For the wet wiping of hard floors, a robot vacuum drags a washable wiping layer under a flat plate at its tail, 3 mm above the floor. Seen from above and measured from the robot's centre, the plate has a straight front edge 70.7 mm behind, a tail arc of radius 149 mm about the centre, and side arcs of radius 154 mm about points 32.5 mm to each side and 217.5 mm behind, with 7 mm radii at its two outer tips. Water drips through the plate at five points, 36 mm apart, on a line 121 mm behind the centre. The layer is taken off by hand for washing, and 200,000 a year go out with new robots.

The layer must soak up water from five points, spread it and press on the floor without a spring. Microfibre does the first two, and its thickness does the third: a 4 mm pile in a 3 mm gap is pressed by 1 mm over the whole area.

It covers the plate right to its edge, with the same arcs and 7 mm tips. A smaller cloth would wipe a narrower track and leave bare plastic near the floor, and a larger one would have a loose border that could fold under.

There are no holes or pockets. The cloth is held by hook-and-loop tape, so it peels off for washing and any place on it can take the drips. A flat outline in one thickness is cut from the roll with a steel-rule die.

CAD program (CadQuery, mm):

```python
"""Mop cloth."""

import cadquery as cq

BAY_Y = -70.7
WING, WING_R = (32.5, -217.5), 154
MOP_R = 149
MOP_PILE = 4

# The plate's straight front edge and side arcs, run on past its tail.
wing = cq.Workplane("XY").center(*WING).circle(WING_R).extrude(MOP_PILE)
bay = wing.union(wing.mirror("YZ")).intersect(
    cq.Workplane("XY")
    .box(320, BAY_Y + 180, MOP_PILE, centered=(True, False, False))
    .translate((0, -180, 0))
)

cloth = (
    cq.Workplane("XY")
    .circle(MOP_R)
    .extrude(MOP_PILE)
    .intersect(bay)
    .edges("|Z")
    .edges("<X or >X")
    .fillet(7)
)

result = cloth
```
